Once in each full turn of a dial in a pipette's volume counter, this pinion must turn the next dial by 36°, and between times it must lock. It turns on a fixed 1.5 mm steel axle, 8.4 mm from the dials' axis; measured from the lower dial's underside, that acetal dial has a rim 12.7 mm across up to 4.7 mm, notched in its top 1.2 mm, and above the notch two teeth up to 5.9 mm, while the next dial has twenty teeth from 6.0 to 7.6 mm and a 12.7 mm drum above them, all teeth being module 0.6 at 20°. Two pinions stand end to end in 12.2 mm of axle that begins at 3.9 mm, serving dials 6 mm apart; they run dry against only the dials' friction, and 100,000 are needed a year.

With module 0.6 and twenty teeth on the dial, a centre distance of 8.4 mm leaves eight teeth for the pinion. The dial's two teeth then turn it by 2/8 of a turn, and it moves the next dial by 2/20, which is 36°.

Locking comes from tooth length. Four teeth start at the pinion's foot and overlap the lower dial's rim by 0.8 mm, so two of them lie against the rim until the notch arrives. The other four start 1.2 mm higher and clear the rim by 0.4 mm. All end 3.2 mm above the foot, 0.5 mm under the next drum.

The hub is 5.9 mm long, so two fill 11.8 of the 12.2 mm and keep 0.4 mm of end play. At 3.3 mm across it passes the drum with 0.4 mm to spare.

It is moulded in PA6, which runs dry on steel and on acetal. The bore is 1.7 mm, and each tooth is thinned by 0.1 mm for backlash. The gate sits in a pocket 0.6 mm deep, so its stub can't rub on the next part.

CAD program (FreeCAD, mm):

```python
"""Carry pinion. Every second tooth is long: two of those lie on the dial's rim and lock the pinion.

z runs up the axle from the pinion's foot, which stands 3.9 above the lower dial's underside."""

import math
import FreeCAD as App
import Part
from FreeCAD import Vector

PLAY = 0.2  # running fits of moulded pieces, on the diameter
MODULE = 0.6
PINION_TEETH = 8
BACKLASH = 0.1
AXLE_D = 1.5
GATE_POCKET_W, GATE_POCKET_H = 2, 0.6  # in the pinion's hub
DIAL_H = 5.9
TOOTH_H = 1.2
END_PLAY = 0.4


def tooth(teeth, tip):
    """An involute tooth along +x, standing on the centre."""
    base, pressure = MODULE * teeth / 2 * math.cos(math.radians(20)), math.radians(20)

    def flank(r, side):
        roll = math.acos(min(base / r, 1))
        half = (math.pi / 2 - BACKLASH / MODULE) / teeth + math.tan(pressure) - pressure - math.tan(roll) + roll
        return Vector(r * math.cos(half), side * r * math.sin(half), 0)

    left, right = ([flank(r, side) for r in (base, (base + tip) / 2, tip)] for side in (1, -1))
    edges = [
        Part.LineSegment(Vector(0, 0, 0), right[0]),
        Part.Arc(right[0], right[1], right[2]),
        Part.Arc(right[2], Vector(tip, 0, 0), left[2]),
        Part.Arc(left[2], left[1], left[0]),
        Part.LineSegment(left[0], Vector(0, 0, 0)),
    ]
    return Part.Face(Part.Wire([e.toShape() for e in edges]))


def root_r(teeth):
    return MODULE * (teeth / 2 - 1.25)


shape = tooth(PINION_TEETH, MODULE * (PINION_TEETH / 2 + 1))
top = 3 * TOOTH_H - END_PLAY

teeth = []
for k in range(PINION_TEETH):
    foot = 0 if k % 2 else TOOTH_H
    profile = shape.rotated(Vector(0, 0, 0), Vector(0, 0, 1), k * 360 / PINION_TEETH)
    teeth.append(profile.translated(Vector(0, 0, foot)).extrude(Vector(0, 0, top - foot)))

pinion = Part.makeCylinder(root_r(PINION_TEETH), DIAL_H).multiFuse(teeth)
pinion = pinion.cut(Part.makeCylinder((AXLE_D + PLAY) / 2, DIAL_H))

# sinks the gate's stub below the thrust face, open to the side
pocket = Part.makeBox(
    2 * root_r(PINION_TEETH), GATE_POCKET_W, GATE_POCKET_H,
    Vector(0, -GATE_POCKET_W / 2, DIAL_H - GATE_POCKET_H),
)
pinion = pinion.cut(pocket).removeSplitter()

result = pinion
Part.show(result)
```
